This shaft brings a user's motor to the belt pulley of a linear slide: 2 N m in both directions at up to 833 rpm, with 557 N of belt pull across it, 2,000 a year. Along its axis from the belt's middle, it carries a pulley 20 mm long (bore 12 H7, keyway 4 P9, key 4 × 4 × 14) centred at 0, and two 6901 bearings, 12 mm bore, from 13 to 19 mm and from −11.5 to −17.5 mm; a loose spacer fills 10 to 13 mm, and a spring pushes the far bearing towards the motor's side. The motor's coupling, with a 12 mm bore and a 4 mm key to DIN 6885, takes the end that stands out of the housing's side at 22.5 mm and needs at least 20 mm of it.

The spring's push has to pass from the far bearing through the pulley and the spacer to the near bearing. A 15 mm collar, from −10 to −11.5 mm, fills the one gap in that chain and locates the pulley. Grooves 1 mm wide beside it let pulley and bearing seat square.

The shaft is turned from C45. Belt pull bends it with 557 × 16 × 14.5 / 30.5 = 4,240 N mm, which is 32 MPa at the keyway's section (132 mm³).

Pulley, spacer and near bearing all go on from the motor's end. That end is therefore 11.98 mm across and the seats 12.005 mm, so nothing drags over the coupling's length. The pulley's keyway is 3.97 mm wide and grips its key, since the drive reverses.

The shaft stands out 24.5 mm. Its end has an open keyway 4 mm wide, 2.5 mm deep and 17 mm long.

The part in CadQuery (millimetres):

```python
"""Input shaft."""

from itertools import pairwise
import cadquery as cq

LEAD_IN = 0.5
RAIL_W = 45
PULLEY_L = 20
CAP_FLOOR = 3.5
SHAFT_D = 12
BEARING_W = 6
SHAFT_OUT = 24.5
SHAFT_HALF = RAIL_W / 2 - CAP_FLOOR
WAVE_H = 1.5
SHAFT_TAIL = SHAFT_HALF - WAVE_H
COLLAR_Y = SHAFT_TAIL - BEARING_W
COLLAR_D = 15
SEAT_D = SHAFT_D + 0.005  # the middle of k5, under the bearings and the pulley
RELIEF_W, RELIEF_D, COUPLING_PLAY = 1, 11.6, 0.02
KEY_W = 4
KEY_DEEP = 2.5
KEYWAY_L = 17
KEY_L, KEY_END_PLAY = 14, 0.2
KEY_SEAT_W = KEY_W - 0.03  # P9 in shaft and pulley, so that the drive reverses without play
end = RAIL_W / 2 + SHAFT_OUT

steps = sorted({-SHAFT_TAIL, -COLLAR_Y - RELIEF_W, -COLLAR_Y, -PULLEY_L / 2, RELIEF_W - PULLEY_L / 2, SHAFT_HALF, end})
shaft = cq.Workplane("XY")
for diameter, (start, stop) in zip((SEAT_D, RELIEF_D, COLLAR_D, RELIEF_D, SEAT_D, SHAFT_D - COUPLING_PLAY), pairwise(steps)):
    shaft = shaft.union(cq.Workplane("XY", origin=(0, 0, start)).circle(diameter / 2).extrude(stop - start))
shaft = shaft.faces("<Z or >Z").edges().chamfer(LEAD_IN)

keyways = (
    cq.Workplane("YZ")
    .workplane(offset=SHAFT_D / 2 - KEY_DEEP)
    .slot2D(KEY_L + KEY_END_PLAY, KEY_SEAT_W, 90)
    .moveTo(0, end)
    .slot2D(2 * KEYWAY_L, KEY_W, 90)
    .extrude(KEY_W)
)

result = shaft.cut(keyways)
```
